A propeller motor on its metal plate must be bolted to the top of a pedestal made of two crossed wooden webs, 3 mm thick. From the motor's axis, the webs lie along x and y and offer upright tabs, 3 mm high, from 9 to 19 mm out. The plate's four M3 bolts sit at 30 mm radius on the diagonals. Under the plate, four screw heads, 5.6 mm in diameter and 2.4 mm high, project at 12.5 mm radius on the same diagonals. The motor pulls up with 40 N and twists with 0.8 N m, and must come off with hand tools. The craft is light, and one part is needed a year.

The part turns four glued tabs into four bolted points. I laser-cut it from 3 mm plywood, which glues to the webs and is thicker than the screw heads.

A round hub of 24 mm radius holds four slots, 10.2 x 3.2 mm, for the tabs. Thrust tries to pull the cap off them. Their faces give about 240 mm2 of glue, so 40 N makes 0.17 MPa.

Four arms, 11 mm wide, reach to the bolts on the diagonals. There the nuts sit between the webs, where a spanner can reach them. Each bolt pulls with 10 N, 6 mm outside the hub: 60/16.5 = 3.6 MPa in the arm.

Four 6.5 mm holes clear the screw heads, so the metal plate lies flat. The bolt holes are 3.4 mm. A 9 mm hole goes through the centre.

CAD program (CadQuery, mm):

```python
"""Pedestal cap."""

import cadquery as cq

PLY = 3
SLOT_PLAY = 0.2
CAP_TAB = (9, 19)
HUB_R = 24
MOTOR_CROSS, BOLT_R, M3_CLEAR = 25, 30, 3.4  # motor base: four M3 on a 25 cross


def motor_cross(hub, screw_hole):
    cross = cq.Workplane("XY").circle(hub).extrude(PLY)
    for turn in (45, -45):
        cross = cross.union(cq.Workplane("XY").slot2D(2 * BOLT_R + 11, 11, turn).extrude(PLY))
    return (
        cross.faces(">Z")
        .workplane(origin=(0, 0, 0))
        .circle(4.5)  # open under the motor's shaft, whose end turns 2 mm above the cap
        .polarArray(BOLT_R, 45, 360, 4)
        .circle(M3_CLEAR / 2)
        .polarArray(MOTOR_CROSS / 2, 45, 360, 4)
        .circle(screw_hole / 2)
        .cutThruAll()
    )


def tab_slots(tab):
    return (
        cq.Workplane("XY")
        .polarArray(sum(tab) / 2, 0, 360, 4)
        .rect(tab[1] - tab[0] + SLOT_PLAY, PLY + SLOT_PLAY)
        .extrude(PLY)
    )


cap = motor_cross(HUB_R, 6.5).cut(tab_slots(CAP_TAB))

result = cap
```
